- Carries the winding of a small brake magnet and holds its two leads.
- Datum: floor of the magnet's ring groove, z toward the pole face.
- Groove: 29.6 mm inside, 40 mm outside, 10.5 mm deep. Potting compound fills what is left, and needs 0.15 mm at the outer wall.
- A slot 4.7 mm wide runs from the groove to the magnet's rim, at radius 25, on the +y side.
- Winding: 980 turns of wire, 0.19 mm over its enamel, under 0.15 mm of tape.
- Leads: two, 0.8 mm thick, leaving upward at x = ±0.9, y = 22.4.
- A moving plate touches the pole face, so nothing may reach it but the two leads, which pass through a notch 4.7 mm wide in the plate's rim, above the slot.
- 24 V, up to 100 °C.
- Quantity: 20,000 yearly.

Every tenth of wall costs winding room, so the bobbin is injection moulded in PA6, which fills thin sections.

The barrel's wall is 0.6 to 0.7 mm and its bore tapers by 0.1 mm for release. The cheeks are 0.6 mm at the rim and 0.65 mm at the barrel. Between them is a space 9 mm long and 4.15 mm deep under the tape, or 37 mm². The wire fills 980 × π/4 × 0.19² = 28 mm² of it, which leaves room for turns that do not lie in perfect layers.

The outside is 39.7 mm, so the compound gets its 0.15 mm. The length is 10.3 mm, which keeps the top 0.2 mm below the pole face.

A lug 4.3 mm wide runs out from the top cheek into the magnet's slot and ends at radius 24. Two 1 mm holes in it fix where the leads come up. Slides shape the winding room from both sides.

The part in build123d (millimetres):

```python
"""Brake bobbin."""

from build123d import *

CAST_R, LEAD_IN = 0.8, 0.3
COIL_GROOVE = (29.6, 40)
COIL_DEPTH = 10.5
POTTING = 0.15
BOBBIN_T = 0.6
BOBBIN_PLAY = 0.05
BOBBIN_DRAFT = 0.1
BOBBIN_L = COIL_DEPTH - 0.2
BOBBIN_D, BARREL_D = COIL_GROOVE[1] - 2 * POTTING, COIL_GROOVE[0] + 2 * (BOBBIN_PLAY + BOBBIN_DRAFT + BOBBIN_T)
BOBBIN_CHEEK = BOBBIN_T + BOBBIN_DRAFT / 2
LEAD_LUG, LEAD_HOLES, LEAD_HOLE_D = (4.3, 24), [(0.9, 22.4), (-0.9, 22.4)], 1  # the bobbin's lug holds both leads


def half_section(points):
    """A section for revolving about z, from (radius, height) pairs."""
    with BuildSketch(Plane.XZ) as section:
        Polygon(*points, align=None)
    return section.sketch


bore, barrel, rim = COIL_GROOVE[0] / 2 + BOBBIN_PLAY, BARREL_D / 2, BOBBIN_D / 2
with BuildSketch() as lug:
    Rectangle(*LEAD_LUG, align=(Align.CENTER, Align.MIN))
    fillet(lug.vertices().group_by(Axis.Y)[-1], CAST_R)
    Circle(barrel, mode=Mode.SUBTRACT)
    with Locations(*LEAD_HOLES):
        Circle(LEAD_HOLE_D / 2, mode=Mode.SUBTRACT)
with BuildPart() as bobbin:
    revolve(half_section([(bore + BOBBIN_DRAFT + LEAD_IN, 0), (rim, 0), (rim, BOBBIN_T), (barrel, BOBBIN_CHEEK), (barrel, BOBBIN_L - BOBBIN_CHEEK),
                          (rim, BOBBIN_L - BOBBIN_T), (rim, BOBBIN_L), (bore, BOBBIN_L), (bore + BOBBIN_DRAFT, LEAD_IN)]), Axis.Z)
    extrude(Plane.XY.offset(BOBBIN_L) * lug.sketch, amount=-BOBBIN_T)

result = bobbin.part
```
